Lifting the lid of a high-voltage supply must open a microswitch. The switch needs a holder on the tray below the lid. Datum: the axis of the lid's striker, and the tray's top face; mm.

- With the lid on, the striker's end is at z 34.5, give or take 1.5 from one case to the next.
- The switch is 10.3 thick and centred on y 0, its body centred on x -18. Its two M3 holes are at x -29.1 (lower) and x -6.9 (10.3 higher).
- It operates when its roller's top is 20.7 above the lower hole, and should be pressed 0.8 further.
- The tray has M3 threads at (-28, 20.15) and (-8, 20.15), screwed from above.
- Load: a few newtons from the lever.
- 300 a year.

The lid's height varies, so the switch has to be set on each case. An angle of 2 mm 5052 aluminium, laser-cut and folded, does that with two upright slots.

The lower slot's centre is at 34.5 − 20.7 + 0.8 = 14.6 mm, the other at 24.9 mm. Both are 3.4 mm wide and let the screws move 2 mm up or down, which covers the 1.5 mm of scatter. The upright is 32 mm high, so 3.4 mm of metal remains above the upper slot, and 36 mm wide, with 5.2 mm beside each.

The upright's face lies against the side of the switch, 5.15 mm from the striker's axis. The foot runs 22 mm the other way, with two 3.4 mm holes 15 mm from that face, so a screwdriver comes down clear of the switch's nuts. Tumbling takes off the burrs beside the wires.

The part in build123d (millimetres):

```python
"""Switch carrier. Its origin lies at (-18, 5.15, 0) from the brief's datum, with the axes the same way."""

from build123d import *

HEIGHT = 177
FLOOR_T = 3
WALL_T = 2.5
SHEET_T = 2
CLEAR = {3: 3.4, 4: 4.5, 5: 5.5, 6: 6.6}
POST_L = 115
STRIKER_L = 20
SWITCH_HOLES = [(-11.1, -5.15), (11.1, 5.15)]
SWITCH_POINT = 20.7
OVERTRAVEL = 0.8
ROLLER_TOP = SWITCH_HOLES[0][1] + SWITCH_POINT - OVERTRAVEL
TRAY_Z = FLOOR_T + POST_L + SHEET_T
SWITCH_LIFT = HEIGHT - WALL_T - STRIKER_L - ROLLER_TOP - TRAY_Z
CARRIER_W, CARRIER_H, CARRIER_FOOT, CARRIER_HOLES, CARRIER_SETTING = 36, 32, 22, [(-10, 15), (10, 15)], 4


def shift(points, dx, dy):
    return [(x + dx, y + dy) for x, y in points]


def bent(t, length, *corners):
    """A sheet along y, folded at the corners (x, z) of its middle line with an inside radius of t."""
    with BuildPart() as sheet:
        with BuildSketch(Plane.XZ):
            with BuildLine():
                FilletPolyline(*corners, radius=1.5 * t)
            trace(line_width=t)
        extrude(amount=length / 2, both=True)
    return sheet.part


with BuildPart() as carrier:
    add(bent(SHEET_T, CARRIER_W, (CARRIER_FOOT, SHEET_T / 2), (SHEET_T / 2, SHEET_T / 2), (SHEET_T / 2, CARRIER_H)), rotation=(0, 0, 90))
    with Locations(CARRIER_HOLES):
        Hole(CLEAR[3] / 2)
    with BuildSketch(Plane.XZ), Locations(shift(SWITCH_HOLES, 0, SWITCH_LIFT)):
        SlotCenterToCenter(CARRIER_SETTING, CLEAR[3], rotation=90)
    extrude(amount=-SHEET_T, mode=Mode.SUBTRACT)

result = carrier.part
```
